A small outrunner motor needs the ring that surrounds its magnets and closes their magnetic circuit. It also holds them in at speed.

Take heights from the motor's foot. Fourteen neodymium magnets, 0.27 g each and 4.2 mm wide, alternate in polarity and are bonded inside the ring from height 6.8 to 11.8; their outer faces lie on a 25.86 mm circle. They give about 1.2 T. An aluminium cap, 27.8 mm across, closes the top: its flange rests on the ring at 13.5, and its 25.94 mm spigot, with a wall of 1.57 mm, is pressed into the ring. The motor's fixed rim ends at 5.6, below the ring.

Top speed is 27,000 rpm. Each gram counts on a rotor that must change speed quickly. Used outdoors. Yearly need: 8,000.

The circuit needs a magnetic material, so the ring is mild steel, S235, blackened. Blackening alone does little against rust outdoors, so I wax the bare steel once the magnets are bonded in. I turn and bore it from tube in one chucking, so that inside and outside run true to each other.

The bore is 25.9 mm: 0.04 mm of press on the cap's spigot, and a 0.02 mm bond gap at the magnets. Outside I match the cap's 27.8 mm, which leaves a 0.95 mm wall. Half of each magnet's flux passes along it. Spread over the ring's full 7.5 mm height, that is 1.2 x 2.1 x 5 / (0.95 x 7.5) = 1.8 T. It is close to saturation, and I accept it for the mass saved.

At speed the magnets pull outward with 26 N each, which puts about 8 MPa in the wall; its own mass adds 11 MPa. The press on the spigot adds far more: taken as two thin rings that share the 0.04 mm, steel and aluminium leave about 115 MPa in the ring's wall. All told that is some 135 MPa, under the 235 MPa at which S235 yields. The lower edge is at height 6.0, 0.4 mm above the fixed rim. Small 0.2 mm chamfers ease the cap in.

CAD program (FreeCAD, mm):

```python
"""Flux ring."""

import FreeCAD as App
import Part
from FreeCAD import Vector

BELL_D = 27.8
RING_BORE, RING_H, RING_TOP = 25.9, 6, 13.5


def turned(profile):
    """A half section (radius, z), revolved about z."""
    points = [Vector(r, 0, z) for r, z in profile]
    face = Part.Face(Part.makePolygon(points + points[:1]))
    return face.revolve(Vector(0, 0, 0), Vector(0, 0, 1), 360)


ring = turned([(RING_BORE / 2, RING_H), (BELL_D / 2 - 0.2, RING_H), (BELL_D / 2, RING_H + 0.2), (BELL_D / 2, RING_TOP - 0.2), (BELL_D / 2 - 0.2, RING_TOP),
               (RING_BORE / 2 + 0.2, RING_TOP), (RING_BORE / 2, RING_TOP - 0.2)])

result = ring
Part.show(result)
```
